A robot's tilting hand is driven from one side of a fork. On the other side it needs a steady bearing, and its wires must pass through the middle. Depths are from the outer face of the fork's cheek, inward.
- Cheek: 9 mm thick, bore Ø71, four M4 threads on Ø82 at 45°.
- Bearing: 61713 (65 × 80 × 7), held in the hand from 12 to 19 mm deep. Its inner ring must be carried without any push along the axis.
- The hand's face is 12 mm deep and must not be touched.
- Two fingers must reach a plug through the middle, so at least 50 mm free.
- Outside the cheek: Ø100 of room under a cover.
- Radial load about 500 N.
- The need is 1,500 a year.

The opening matters more than the load, so this becomes a short, wide tube with a flange. Its bore is 58 mm, which leaves 3.5 mm of wall under the bearing. The 500 N act 6.5 mm beyond the cheek and bend the tube with less than 1 MPa. I turn it from 7075-T6, which is light and harder than the common grades under the bearing ring, and anodise it.

A Ø70.96 pilot centres it in the cheek, and a 92 mm flange, 5 mm thick, takes four M4 screws. The Ø64.98 nose reaches 19 mm deep and carries the full width of the inner ring.

The Ø68 shoulder stops at 11.5 mm, half a millimetre before the bearing. The ring can settle where the hand puts it, and tightening the flange doesn't load it sideways. Outside, the bore flares to 70 mm, so the wires turn away over a slope and not over an edge.

The model, in build123d:

```python
"""J5 stub axle. z = 0 is the outer face of the fork's cheek and z points outward, so depths into the fork are negative."""

import math
from types import SimpleNamespace as Sizes
from build123d import *

FOREARM = 720
TRAVEL = {1: (-165, 165), 2: (-95, 70), 3: (-75, 85), 4: (-180, 180), 5: (-115, 115), 6: (-360, 360)}  # of the arm without a tool
OVERRUN = 3  # from each end of J2 and J3 to its buffer
CUT = Mode.SUBTRACT


def polar(radius, degrees):
    return radius * math.cos(math.radians(degrees)), radius * math.sin(math.radians(degrees))


def ring(pcd, count, first=0):
    return [polar(pcd / 2, first + 360 * k / count) for k in range(count)]


def grid(w, h, x=0, y=0):
    return [(x + a * w / 2, y + b * h / 2) for a, b in ((1, 1), (-1, 1), (-1, -1), (1, -1))]


def oblong(w, h, r, x=0, y=0):
    """An outline is a list of circles (x, y, r), anticlockwise, with a band drawn round them."""
    return [(*p, r) for p in grid(w - 2 * r, h - 2 * r, x, y)]


def grown(outline, by):
    return [(x, y, r + by) for x, y, r in outline]


def moved(place, outline):
    return [(*tuple((place * Pos(x, y)).position)[:2], r) for x, y, r in outline]


def Drilled(at, points, d, depth):
    return Sizes(kind="drill", at=at, points=points, d=d, depth=depth)


CLEAR = {3: 3.4, 4: 4.5, 5: 5.5, 6: 6.6, 8: 9, 10: 11, 12: 13.5, 16: 18}
PLAY = 0.04
LEAD = 0.5
CORD = Sizes(d=2, deep=1.6, wide=2.8)  # O-rings and their grooves
ZERO = {1: Sizes(d=6, r=112, angle=180, boss=10), 2: Sizes(d=6, r=112, angle=97), 3: Sizes(d=6, r=86, angle=146, boss=8),
        4: Sizes(d=4, z=43), 5: Sizes(d=4, r=51, angle=180), 6: Sizes(d=4, r=26, rim=37, angle=157.5)}
WAVE = {
    4: Sizes(size=25, flange=115, thick=9, pcd=102, count=12, m=4, body=90, back=27.5, out=21, face=76, bolts=ring(57, 12), bolt=4, hub=35, hole=29, ratio=50, rated=39, tilt=258, grams=2050),
    5: Sizes(size=20, flange=95, thick=8, pcd=84, count=12, m=3, body=74, back=3, out=23, face=62, bolts=ring(40, 8), bolt=4, hub=26, hole=0, ratio=80, rated=34, tilt=91, grams=980),
    6: Sizes(size=17, flange=79, thick=6, pcd=71, count=8, m=3, body=58, back=18, out=20, face=47, bolts=ring(35, 8, 22.5), bolt=3, hub=18, hole=10, ratio=50, rated=16, tilt=64, grams=720),
}
WRIST_BEARING = Sizes(bore=65, d=80, wide=7)
J3_STOP = Sizes(size=(28, 58, 22), sunk=5, r=112, angle=168, screws=[(0, -10), (0, 10)], m=8, grip=13, tongue=None)
J3_STOP_PLACE = Rot(0, 0, J3_STOP.angle) * Pos(J3_STOP.r, 0)
PULLEY = Sizes(teeth=24, hub=26, hub_long=7, rim=1.5, flange=43, wide=19.5, track=13.5)
RING_PULLEY = Sizes(teeth=36, wide=14, sunk=2, flange=62, rim=2.5)
BELT = {4: Sizes(teeth=54, centres=59.2, driven=RING_PULLEY.teeth, level=22), 5: Sizes(teeth=75, centres=127.5, driven=PULLEY.teeth, level=19)}  # level: from the motor's flange


def j3_lug_face(end, *places):
    """The corners of the lug that lies flat on the J3 buffer past this end of the travel."""
    side = -1 if end else 1
    return moved(Rot(0, 0, side * OVERRUN - TRAVEL[3][end] + 90) * J3_STOP_PLACE, [(x, side * (J3_STOP.size[1] / 2 + 5), 5) for x in places])


ELBOW = Sizes(
    rows=[(-92, -66, 170, 70, 4.5), (-30, -84, 200, 72, 4.5), (5, -88, 213, 72, 4.5), (50, -70, 217, 72, 4.2), (100, -38, 213, 72, 3.6), (150, -2, 204, 71, 3),
          (180, 20, 190, 69, 2.5), (200, 32, 171, 67, 2.1), (208, 34, 166, 66, 2)],  # x, y from, y to, half width, fullness
    ends=dict(start=(32, "z")), wall=7, front=208, front_wall=27, drum=168, drum_face=80, j3_seat=48, far=76, rim=10,
    ribs=[(80, 225, 46), (150, 212, 28), (192, 184, 16)], rib_r=8, rib_holes=[ring(64, 2, 90), [(0, 0)]],  # x, top, half length
    lugs=[[*j3_lug_face(0, -42, 4), (*polar(116, 6), 5), (*polar(78, 20), 5)], [(*polar(80, 112), 8), (*polar(113, 135), 6), *j3_lug_face(1, 4, -42)]], lug_feet=(0, 66),
    gland=(56, 119), gland_pad=80, gland_face=74, plug=(172, 99, 68),
    zero_boss=[(*polar(r, ZERO[3].angle + 90), ZERO[3].boss) for r in (70, ZERO[3].r)], port_z=20, port_face=84, port_long=32,
    plate_face=155, post=14, clip=(98, 88, 6))
WRIST_COVER = Sizes(outline=[(0, 0, 61), (-BELT[5].centres, 0, 54)], high=20, draft=18, edge=7, screws=[(55, 0), (-14, 54), (-14, -54), (-139, 46.5), (-139, -46.5)])
J4_FLANGE = Sizes(d=120, thick=29, neck=86, step=16, sunk=2, web=10, recess=68, spigot=80, spigot_high=3, bolts=ring(104, 6), pin=52)
ROOT = ELBOW.front + WAVE[4].out + J4_FLANGE.thick - FOREARM
FORE = Sizes(
    rows=[(ROOT, 65, 65, 2), (ROOT + 16, 64, 64, 2), (-425, 54, 54, 2), (-400, 45, 45, 2.2), (-360, 41, 40, 2.5), (-310, 37, 36, 2.6), (-255, 33, 33, 2.6),
          (-225, 35, 36, 2.6), (-195, 42, 45, 3), (-165, 50, 53, 3.6), (-128, 54, 55, 4)],  # x, half height, half width, fullness
    wall=6, root_bore=76, wrist=grown(WRIST_COVER.outline, 3), half=62, edge=3, gap=37, throat=[(-64, 24), (-88, 70)], grip=14, scallop=oblong(64, 17, 3.5),
    crease=[(-415, 0, 44), (-250, 0, 29)], crease_r=5,
    floor=46, bay=grown(WRIST_COVER.outline, -11),
    room=[(-84, 0, 13), (-94, 36, 12), (-BELT[5].centres, 0, 50), (-94, -36, 12)],
    window=[(-86, 31, 13), (-BELT[5].centres, 0, 42), (-86, -31, 13)], clips=[(-62, 38), (-62, -38)])
CHEEK = FORE.floor - FORE.gap
STUB = Sizes(flange=92, thick=5, pilot=71, shoulder=68, end_float=0.5, bore=58, screws=ring(82, 4, 45))  # its bore lets two fingers reach the J6 plugs
STUB_CUTS = Sizes(screws=Drilled(Plane.XY.offset(STUB.thick), STUB.screws, CLEAR[4], STUB.thick))
TILT = Sizes(r=60, half=34, edge=4, neck=66, flange=80, cone=(70, 80), seat=86, room=52, room_half=23, way=55, flats=44, flats_end=76, floor=25, sunk=3, shoulder=76)


def tangents(outline):
    """For each circle of an outline: the straight from it to the next."""
    lines = []
    for (x0, y0, r0), (x1, y1, r1) in zip(outline, outline[1:] + outline[:1]):
        a = math.atan2(y1 - y0, x1 - x0) - math.acos((r0 - r1) / math.hypot(x1 - x0, y1 - y0))
        lines.append((Vector(x0 + r0 * math.cos(a), y0 + r0 * math.sin(a)), Vector(x1 + r1 * math.cos(a), y1 + r1 * math.sin(a))))
    return lines


def band(outline):
    """The sketch of an outline."""
    if len(outline) == 1:
        return Face(Wire.make_circle(outline[0][2], Plane(origin=(*outline[0][:2], 0))))
    lines = tangents(outline)
    return Face(Wire([e for (a, b), (c, _) in zip(lines, lines[1:] + lines[:1]) for e in (Edge.make_line(a, b), Edge.make_tangent_arc(b, b - a, c))]))


def polygon(points):
    return Face(Wire.make_polygon([Vector(*p) for p in points]))


def pad(outline, z0, z1, at=Plane.XY, draft=0, mode=Mode.ADD):
    """An outline drawn from z0 to z1, narrowing on the way by the draft."""
    first = at.offset(z0) * band(outline)
    if not draft:
        return extrude(first, z1 - z0, dir=at.z_dir, mode=mode)
    return loft([first, at.offset(z1) * band(grown(outline, -abs(z1 - z0) * math.tan(math.radians(draft))))], ruled=True, mode=mode)


def rounds(points, d, z0, z1, at=Plane.XY, mode=Mode.ADD):
    return extrude([at.offset(z0) * band([(x, y, d / 2)]) for x, y in points], z1 - z0, dir=at.z_dir, mode=mode)


def turn(profile, at=Plane.XY, mode=Mode.ADD):
    """A profile of (diameter, z) revolved about the plane's normal."""
    return revolve(at * polygon([(d / 2, 0, z) for d, z in profile]), Axis(at.origin, at.z_dir), mode=mode)


def tube(bore, d, z0, z1):
    return [(bore, z0), (d, z0), (d, z1), (bore, z1)]


def drilled_depth(holes):
    """A blind thread is drilled three pitches deeper, a blind reamed hole 2.5."""
    return holes.depth + (3 * holes.pitch if holes.kind == "tap" else 2.5)


def drilled_size(holes):
    return holes.d - holes.pitch if holes.kind == "tap" else round(holes.d) - (0.1 if holes.d < 8 else 0.2)


def machine(cuts):
    for cut in vars(cuts).values():
        if cut.kind == "seat":
            profile, top = [(0, 0)], 0
            for d, depth in cut.steps:
                profile += [(d + 2 * cut.lead, -top), (d, -top - cut.lead), (d, -depth)]
                top = depth
            turn(profile + [(0, -top)], cut.at, CUT)
        elif cut.kind == "pocket":
            pad(cut.outline, 0, cut.height, cut.at, mode=CUT)
        elif cut.kind == "groove":
            turn(tube(cut.d - CORD.wide, cut.d + CORD.wide, -CORD.deep, 0), cut.at, CUT)
        elif cut.kind == "spot":
            rounds(cut.points, cut.d, 0, cut.height, cut.at, CUT)
        else:
            rounds(cut.points, cut.d, -cut.depth, 0, cut.at, CUT)
            if cut.kind in ("tap", "ream") and not cut.through:
                rounds(cut.points, drilled_size(cut), -drilled_depth(cut), -cut.depth, cut.at, CUT)


def blank(shape):
    turn(shape.outside + shape.inside[::-1])


def stub_blank():
    s, b = STUB, WRIST_BEARING
    shoulder, nose, pilot = TILT.half - FORE.floor + s.end_float, b.bore - PLAY / 2, s.pilot - PLAY
    end = shoulder - s.end_float - b.wide
    return Sizes(outside=[(nose - 2 * LEAD, end), (nose, end + LEAD), (nose, shoulder), (s.shoulder, shoulder), (s.shoulder, -CHEEK), (pilot, 1.5 - CHEEK), (pilot, 0), (s.flange, 0),
                          (s.flange, s.thick - 1), (s.flange - 2, s.thick)],
                 inside=[(s.bore + 2, end), (s.bore, end + 1), (s.bore, -3), (s.bore + 4, 2), (s.bore + 12, s.thick)])


with BuildPart() as stub:
    blank(stub_blank())
    machine(STUB_CUTS)

result = stub.part
```
